Rejected steel pins leave a test cell through this chute. A pin has a 50 mm ball in its middle, is 116 mm long and weighs 0.7 kg.

Datum: where the chute's underside crosses the door's plane, on the centreline. A stand supports it from below at a slope of 25 degrees, with 7 mm holes on the centreline 120 and 280 mm up the slope. The door's opening reaches 95 mm to one side and 105 to the other, from 32 mm below datum to 81 above.

The gripper lets pins go 265 mm behind the door, about 73 mm above the floor of the chute. They should land at least 100 mm in front of the door. A light beam crosses 72 mm up the slope and 28 mm above the underside, to a reflector outside the far wall.

A test coil's winding begins 342 mm behind and 257 mm above datum; keep metal 50 mm from it. The chute must come out for cleaning without tools. Twenty a year.

Bare forgings would soon scrape off any paint, so the chute is 1.5 mm stainless 304, laser cut and folded. At 25 degrees a pin slides as long as friction stays below 0.47.

It is 170 mm wide outside. The 167 mm within is well over a pin's 116 mm, so a pin that turns sideways cannot wedge. The walls are 56 mm high and cover the whole ball; toward the outlet they taper to 32 mm, still above its middle.

The floor runs from 127 mm in front of the door to 326 mm behind it. The folded end wall leans toward the drop point; its top edge is 39 mm beyond that point and 64 mm from the winding.

A 12 mm hole in each wall lets the beam through at about the height of the ball's centre. Two 6 mm holes in the floor take flush studs, so nothing stands in a pin's way and the chute is held by hand-tightened nuts below.

By itself the outlet lets an arm into the cell: 79 mm are open between the floor and the top of the door's opening, and a pin in the gripper comes within about 280 mm of that opening, where ISO 13857 asks for 850 mm. The chute cannot close that gap, since the 50 mm ball must pass. The door's designer is therefore asked for a closed reject box over the outlet and the whole opening, reaching at least 300 mm out from the door, with gaps of 20 mm at most and a lid whose safety switch stops the cell. The chute stands 140 mm into the box, which leaves 160 mm beyond its lip for a pin of 116 mm. The box stands in the chute's way out, so it must draw off by hand, down the slope as the chute does, and a second safety switch must stop the cell while it is off. Until the box and both switches are fitted, the cell must not run.

The model, in CadQuery:

```python
"""Chute. Its floor lies on z = 0 and rises toward y; the origin is in the plane of the door."""

import cadquery as cq

SHEET = 1.5
CHUTE_W = 170
CHUTE_OUT, CHUTE_IN, CHUTE_WALL, CHUTE_LIP, CHUTE_TAPER = 140, 360, 56, 32, 190
CHUTE_STUD_Y = (120, 280)
CHUTE_EYE = (72, 28)

flat = CHUTE_W - 4 * SHEET

# floor with both side walls
chute = (
    cq.Workplane("XZ", origin=(0, CHUTE_IN, 0))
    .lineTo(flat / 2, 0)
    .tangentArcPoint((2 * SHEET, 2 * SHEET))
    .lineTo(CHUTE_W / 2, CHUTE_WALL)
    .lineTo(CHUTE_W / 2 - SHEET, CHUTE_WALL)
    .lineTo(CHUTE_W / 2 - SHEET, 2 * SHEET)
    .tangentArcPoint((-SHEET, -SHEET))
    .lineTo(0, SHEET)
    .close()
    .extrude(CHUTE_IN + CHUTE_OUT)
    .mirror("YZ", union=True)
)

# floor with the end wall
end = (
    cq.Workplane("YZ", origin=(-flat / 2, 0, 0))
    .moveTo(-CHUTE_OUT, 0)
    .lineTo(CHUTE_IN, 0)
    .tangentArcPoint((2 * SHEET, 2 * SHEET))
    .lineTo(CHUTE_IN + 2 * SHEET, CHUTE_WALL)
    .lineTo(CHUTE_IN + SHEET, CHUTE_WALL)
    .lineTo(CHUTE_IN + SHEET, 2 * SHEET)
    .tangentArcPoint((-SHEET, -SHEET))
    .lineTo(-CHUTE_OUT, SHEET)
    .close()
    .extrude(flat)
)
chute = chute.union(end)

# for the sensor's beam
eye = cq.Workplane("YZ").moveTo(*CHUTE_EYE).circle(12 / 2).extrude(CHUTE_W, both=True)
taper = (
    cq.Workplane("YZ")
    .polyline([(-CHUTE_OUT, CHUTE_LIP), (CHUTE_TAPER - CHUTE_OUT, CHUTE_WALL), (-CHUTE_OUT, CHUTE_WALL)])
    .close()
    .extrude(CHUTE_W, both=True)
)
# for flush studs
studs = cq.Workplane("XY").pushPoints([(0, y) for y in CHUTE_STUD_Y]).circle(6 / 2).extrude(SHEET)

result = chute.cut(eye).cut(taper).cut(studs)
```
